- Job: drive a 7.9 mm piston rod both ways in a cylinder of 31.75 mm bore, at 6.9 bar: 546 N out, 512 N back.
- Travel: 101.7 mm with play. The heads' inner faces are 112.5 mm apart, and at least 1 mm must stay free at each end.
- The front head has a 13 mm passage round the rod, 20 mm deep, which is also the air's way in and out.
- Rod tail: 1/4-28 thread behind a flat shoulder of 7.4 mm. The joint must not leak or come loose, and is never undone.
- Seal: one four-lobed rubber ring AS568-121, cord 2.62 mm.
- Magnet: rubber ring, 25 mm bore, 31.2 mm outside, 2.2 mm wide, to be sensed through the tube.

The piston makes 2.4 million double strokes a year in filtered air. Build rate: 500 a year.

The heads leave 10.8 mm beyond the travel, so with 1 mm free at each end the rim can be 8.8 mm at most. Mine is 8.2 mm: three 1 mm lands, a 3 mm seal groove and a 2.2 mm magnet groove. It stops 1.3 mm from each head.

So short a rim gives little thread for the rod. An 11 mm hub, 5 mm long, extends it to 13.2 mm and runs into the front head's passage, where 1 mm all round still lets air by. A 0.8 mm countersink at the rear takes the staked end of the rod, which locks the joint; sealant in the thread shuts the leak path.

The seal groove's floor is 27.15 mm, which leaves 2.3 mm for the 2.62 mm cord, a squeeze of 12%. Aluminium is light and doesn't disturb the magnet. Outside, grooves and thread are turned in one chucking, so the rim, 0.1 mm clear of the bore, runs true to the rod.

CAD program (CadQuery, mm):

```python
"""Piston. The rear face is at z = 0."""

import cadquery as cq

INCH = 25.4
UNF_1_4_D = INCH / 4  # 1/4-28 UNF
EDGE = 0.3  # broken edge
TUBE_D = 21 / 16 * INCH
TUBE_WALL = INCH / 32  # drawn cylinder tube, polished inside as sold
BORE = TUBE_D - 2 * TUBE_WALL
XRING_GROOVE_D, XRING_GROOVE_W = BORE - 4.6, 3  # squeezes it by 12%
MAGNET_BORE = 25
MAGNET_W = 2.2
PISTON_D, PISTON_LAND = BORE - 0.2, 1
MAGNET_Z = 2 * PISTON_LAND + XRING_GROOVE_W
PISTON_GROOVES = [(PISTON_LAND, XRING_GROOVE_W, XRING_GROOVE_D), (MAGNET_Z, MAGNET_W, MAGNET_BORE)]  # start, width, floor diameter
PISTON_RIM_L = MAGNET_Z + MAGNET_W + PISTON_LAND
HUB_D, HUB_L = 11, 5  # the piston's hub runs into the front head's passage
STAKE = 0.8  # the rod's end is spread this far into the piston's countersink


piston = (
    cq.Workplane("XY")
    .circle(PISTON_D / 2)
    .extrude(PISTON_RIM_L)
    .edges("%CIRCLE")
    .chamfer(EDGE)
    .faces(">Z")
    .workplane()
    .circle(HUB_D / 2)
    .extrude(HUB_L)
    .faces(">Z")
    .edges()
    .chamfer(EDGE)
)
for z, width, floor in PISTON_GROOVES:
    groove = cq.Workplane("XY", origin=(0, 0, z)).circle(BORE / 2).circle(floor / 2).extrude(width)
    piston = piston.cut(groove)

result = piston.faces("<Z").workplane(origin=(0, 0, 0)).cskHole(UNF_1_4_D, UNF_1_4_D + 2 * STAKE, 90)
```
